The pump of a pool robot blows upward through a round hole in the body's top, and we need the guard for it. Take the top face as z = 0.

The hole is 66.3 mm across in a 3 mm wall, with a notch 3.4 mm wide that reaches 34.5 mm from the centre. Below it, a duct of 61 mm bore ends at z -6. A 60 mm impeller turns at 2,800 rpm with its top at z -28.

A 12 mm test finger must not get through. The swirling jet pushes up with no more than about 7 N and tries to turn the guard. It should resist as little flow as possible, stand chlorine and sun, and go on without tools. 20,000 a year.

Polypropylene stands pool chemicals and bends enough to snap in, so the guard is a single PP moulding. Plain PP turns brittle in the sun and would crack over the impeller, so the grade must be a UV-stabilised black one, with about 2% carbon black. A 66 mm skirt enters the hole, and a 72 mm rim covers its edge. Two barbs, 8 mm wide and 0.5 mm proud, catch under the 3 mm wall. Two narrow barbs suffice against 7 N and still let a thumb press the guard home. A 3 mm key in the notch stops the swirl from turning it.

Sixteen curved vanes run from a small central disc to the rim. At the rim, where they stand farthest apart, the gap is 2π × 32.5 / 16 less a 2.3 mm vane, or 10.5 mm. The finger stays out. The vanes are only 3 mm high and at most about 2 mm thick, to leave the jet free.

Two mould jaws form the skirt and its barbs.

The model, in build123d:

```python
"""Grille. Spiral outlet grille; z = 0 on the body's top face. Its skirt snaps under the body's wall."""

import math
from build123d import *

WALL = 3
DRAFT = 1
OUTLET_D, GRILLE_D, GRILLE_H, GRILLE_VANES = 66, 72, 6, 16
LUG_W = 3


def polar(radius, angle):
    return radius * math.cos(math.radians(angle)), radius * math.sin(math.radians(angle))


def level(z, way=1):
    """A level plane that looks up or down."""
    return Plane((0, 0, z), (1, 0, 0), (0, 0, way))


def turned(*corners, on=Plane.XY, mode=Mode.ADD):
    """Revolves a section of (radius, height) corners about the plane's axis."""
    with BuildSketch(Plane(on.origin, on.x_dir, -on.y_dir)) as section:
        Polygon(*corners, align=None)
    return revolve(section.sketch, Axis(on.origin, on.z_dir), mode=mode)


def pad(plane, at, length, width, height, draft=DRAFT, radius=0, mode=Mode.ADD):
    """An oblong pad or pocket on the plane, which narrows by its draft."""
    with BuildSketch(plane) as outline:
        with Locations(at):
            RectangleRounded(length, width, radius) if radius else Rectangle(length, width)
    return extrude(outline.sketch, height, taper=draft, mode=mode)


r, skirt = GRILLE_D / 2, OUTLET_D / 2
with BuildSketch() as vane:
    with BuildLine():
        front = ThreePointArc(polar(5.5, -7), polar(19.5, 35), polar(skirt - 0.5, 50))
        back = ThreePointArc(polar(5.5, 7), polar(19.2, 40), polar(skirt - 0.5, 54))
        Line(front @ 0, back @ 0)
        Line(front @ 1, back @ 1)
    make_face()
with BuildPart() as grille:
    with BuildSketch(level(GRILLE_H - 3)):
        with PolarLocations(0, GRILLE_VANES):
            add(vane.sketch)
    extrude(amount=3, dir=(0, 0, 1))
    turned((skirt - 1.4, GRILLE_H), (r - 0.8, GRILLE_H), (r - 0.1, GRILLE_H - 0.7), (r, 0), (skirt, 0), (skirt, -WALL - 0.7), (skirt - 0.3, -WALL - 2.4), (skirt - 1.25, -WALL - 2.4))
    pad(level(0, -1), (skirt, 0), 2.4, LUG_W, WALL - 0.2, 0)  # key against the jet's swirl
    with BuildPart():  # two barbs
        turned((skirt - 0.5, -WALL - 0.05), (skirt + 0.5, -WALL - 0.05), (skirt + 0.5, -WALL - 0.6), (skirt - 0.5, -WALL - 2.4))
        Box(8, GRILLE_D, 4 * GRILLE_H, mode=Mode.INTERSECT)
    turned((0, GRILLE_H - 3), (7.2, GRILLE_H - 3), (7.2, GRILLE_H), (3.5, GRILLE_H), (3, GRILLE_H - 1), (0, GRILLE_H - 1))

result = grille.part
```
